This panel closes the rear side of a drone's electronics bay and carries the status lamp. It bears no flight load, but meets spray and dust.

- The bay lies between two level plates 35 mm apart, the lower 2 mm thick and the upper 3 mm.
- Each plate has two round-ended slots for the panel, 16.6 mm long overall and 2.2 mm wide. They are centred 25 mm either side of the panel's middle.
- Hinge blocks at both ends leave 119 mm of clear width.
- An aerial jack stands on the lower plate in line with the panel, 55 mm right of its middle as seen from outside. It is 8 mm across flats and 8 mm high, and its 1.5 mm lead leaves the top and bends into the bay.
- The lamp, 24 mm wide and 26 mm high, sits on the outer face, centred on the panel's width and 21 mm above the lower plate. A 2 mm lead leaves its right side at mid-height and must enter the bay.
- Nothing may stand proud of either plate.
- 300 a year.

A flat piece that only closes a gap can be routed from 2 mm phenolic laminate, which fits the 2.2 mm slots.

The body is 118 x 35 mm. At 100 mm it would stop 9.5 mm short of the hinge block at each end, and these two gaps, 9.5 x 35 mm each, would let spray and dust into the bay. The 118 mm leave 0.5 mm at each end for a bead of silicone sealant, neutral-cure so that no acid reaches the electronics. The lower right corner would stand on the aerial jack, so it is cut away, 10 mm wide and 15 mm high. This clears the jack by over 1 mm at the side and leaves 7 mm above it for its lead to bend. The notch is filled with sealant round the jack and lead. Two 12 mm tabs above and two below drop into the slots and locate it without screws. They project 2 mm, so they end flush with the lower plate and 1 mm below the surface of the upper one. A router can't leave a sharp inner corner, so the tab roots have a 1.1 mm radius. A tab with its two radii measures 14.2 mm, which still fits the 14.4 mm straight part of the slot and lets the panel seat fully. The tab ends have 0.5 mm chamfers to find the slots.

The lead's opening is 22 x 7 mm, level with the lamp's middle. It begins 1 mm beside the lamp, so the lead turns straight in. Round a 2 mm lead it would let in spray too, so it is filled with the same sealant once the lead is through.

The model, in OpenSCAD:

```openscad
// Tail panel, drawn lying flat: x to the right as seen from outside, y up from the lower plate's top, z outward from the inner face.

$fn = 96;

LEAD_IN = 0.5;
SHEET = 2;
GAP = 35;
PANEL_W = 118;  // leaves 0.5 at each end for sealant
TAB_W = 12;
TAB_PITCH = 50;
TAB_ROOT_R = 1.1;
LAMP_SLOT = [22, 7];
LAMP_SLOT_AT = [24, 21];
JACK_NOTCH = [10, 15];  // width and height, cut from the lower right corner; filled with sealant, as is the lamp's slot
PANEL_TABS = [for (side = [-1, 1]) side * TAB_PITCH / 2];

module rounded_rectangle(size, r) {
    offset(r = r)
        square([size[0] - 2 * r, size[1] - 2 * r], center = true);
}

module panel_outline(tabs = PANEL_TABS) {
    translate([0, GAP / 2])
        offset(r = -TAB_ROOT_R) offset(delta = TAB_ROOT_R) {
            square([PANEL_W, GAP], center = true);
            for (x = tabs)
                translate([x, 0])
                    hull() {
                        square([TAB_W, GAP + 2 * SHEET - 2 * LEAD_IN], center = true);
                        square([TAB_W - 2 * LEAD_IN, GAP + 2 * SHEET], center = true);
                    }
        }
}

module lamp_slot() {
    translate(LAMP_SLOT_AT)
        rounded_rectangle(LAMP_SLOT, TAB_ROOT_R);
}

// Centred on the panel's corner, so that a quarter of it cuts.
module jack_notch() {
    translate([PANEL_W / 2, 0])
        rounded_rectangle(2 * JACK_NOTCH, TAB_ROOT_R);
}

linear_extrude(height = SHEET)
    difference() {
        panel_outline();
        lamp_slot();
        jack_notch();
    }
```
